- Along the upper right edge of a balance's glass chamber, this part joins three panes and guides two of them.
- Datum: x = 0 chamber mid-plane, y = 0 outer face of the front pane, z = 0 bench; mm.
- Front pane, fixed: 3 thick, edge at x = 95, top at z = 286.9.
- Side door: 3 thick, x 91.5 to 94.5, top edge z = 279.2; slides rearward from y = 3.
- Top door: 4 thick, underside z = 282.3, edge x = 94.6; 0.4 kg, slides 130 rearward and overhangs.
- Low-friction tape, 0.25 thick, goes on the sliding faces.
- Rear wall: y 172 to 205; reaches x = 91 up to z = 275.7, and x = 86.7 from there up to z = 281.8. Its bosses end at y = 192, with screws along y at x = 81, z = 256 and 268. The wall is notched for x over 88.1, y over 185.7, z 249.7 to 276.5.
- 3,000 a year; wiped with alcohol.

Three panes meet here in three directions, so the part is a moulding with side cores: ABS, 11.5 wide, 14 high and 212 long, or 21.8 wide and 38.5 high over the flange and lug at its rear.

From the inner side, one slot takes the front pane's edge, 3.4 mm wide for glue, and runs on as the ledge for the top door. From below, a 3.5 mm groove guides the side door and is open at the rear so that the door can slide in. A 1.8 mm web separates the two. Each opening has 0.5° of draft along its own draw. The inner lower corner is cored away, which leaves a 2.5 mm rib beside the door instead of a thick lump.

At the rear a 2.5 mm flange drops through the wall's notch, inside the passing door. From it a lug reaches 12 mm inward to the two bosses. Its screw slots are open at the end, so they form in the same sideways draw.

CAD program (CadQuery, mm):

```python
"""Right rail. The right one."""

import math

import cadquery as cq

WALL = 2.5
GLASS = 3
PLAY = 0.3
PANE_HALF = 95
PANE_TOP = 286.9
LID_Z = 282.3
DOOR_X = 91.5
RAIL_IN, RAIL_OUT, RAIL_FRONT, RAIL_REAR, RAIL_Z, RAIL_TOP, BLOCK_END, WEB_Z = 87, 98.5, -4, 208, 274.5, 288.5, 13.5, 280.2
TAPE_T = 0.25
BACK_REAR = 205
RIB_IN, RIB_Z, FLANGE_Y, LUG_Y, LUG_Z, LUG_SCREWS = 88.7, 276, 186, 192, 250, [(81, 256), (81, 268)]


def block(x0, x1, y0, y1, z0, z1):
    return cq.Workplane(origin=(x0, y0, z0)).box(x1 - x0, y1 - y0, z1 - z0, centered=False)


def prism(x, points, amount, taper=0):
    """Outline in y and z, extruded along x."""
    return cq.Workplane("YZ", origin=(x, 0, 0)).polyline(points).close().extrude(amount, taper=taper)


def corners(u0, u1, v0, v1):
    return [(u0, v0), (u1, v0), (u1, v1), (u0, v1)]


def back_frame(y):
    """Across the rear wall, looking from the front: its z points to the front."""
    return cq.Workplane("XZ", origin=(0, y, 0))


def rail_slots():
    """For the front pane and the top door."""
    ledge, top = LID_Z - TAPE_T - 0.03, PANE_TOP + 0.1
    depth = PANE_HALF + PLAY - RAIL_IN
    pane = prism(RAIL_IN, corners(-0.2, GLASS + 0.2, RAIL_Z - 1, top), depth, 0.5)
    door = prism(RAIL_IN, corners(-0.2, RAIL_REAR + 1, ledge, top), depth, 0.5)
    return pane.union(door)


profile = cq.Sketch().rect(RAIL_REAR - RAIL_FRONT, RAIL_TOP - RAIL_Z).vertices().fillet(1.6)
rail = (
    cq.Workplane("YZ", origin=(RAIL_IN, (RAIL_FRONT + RAIL_REAR) / 2, (RAIL_Z + RAIL_TOP) / 2))
    .placeSketch(profile)
    .extrude(RAIL_OUT - RAIL_IN, taper=0.5)
    .faces(">X")
    .edges()
    .fillet(1.2)
    .cut(rail_slots())
    .cut(block(RAIL_IN, RIB_IN, BLOCK_END, RAIL_REAR, RAIL_Z, WEB_Z))
    .cut(block(RAIL_IN, DOOR_X, BLOCK_END, RAIL_REAR, RAIL_Z, RIB_Z))
)

# flange and lug, screwed inside the rear wall
flange = [(FLANGE_Y + 0.3, LUG_Z), (BACK_REAR - 0.3, LUG_Z), (BACK_REAR, RIB_Z), (FLANGE_Y, RIB_Z)]
rail = rail.union(prism(RIB_IN, flange, WALL + 1))
rail = rail.union(prism(RIB_IN, corners(LUG_Y - 0.06, LUG_Y + WALL + 0.06, LUG_Z, RIB_Z - 3.5), -12, 0.5))
for x, z in LUG_SCREWS:
    rail = rail.cut(back_frame(LUG_Y - 1).center(x, z).circle(3.4 / 2).extrude(-5))
    slot = [(x, z + 1.7), (x - 6, z + 1.8), (x - 6, z - 1.8), (x, z - 1.7)]
    rail = rail.cut(back_frame(LUG_Y - 1).polyline(slot).close().extrude(-5))

# groove of the side door
groove, groove_end = DOOR_X - PLAY, DOOR_X + GLASS + 0.2
width, length, depth = groove_end - groove, RAIL_REAR, WEB_Z - LUG_Z + 1
flare = 2 * depth * math.tan(math.radians(0.5))
rail = rail.cut(
    cq.Workplane(origin=((groove + groove_end) / 2, 1 + length / 2, WEB_Z))
    .rect(width, length)
    .workplane(offset=-depth)
    .rect(width + flare, length + flare)
    .loft(ruled=True)
)

result = rail
```
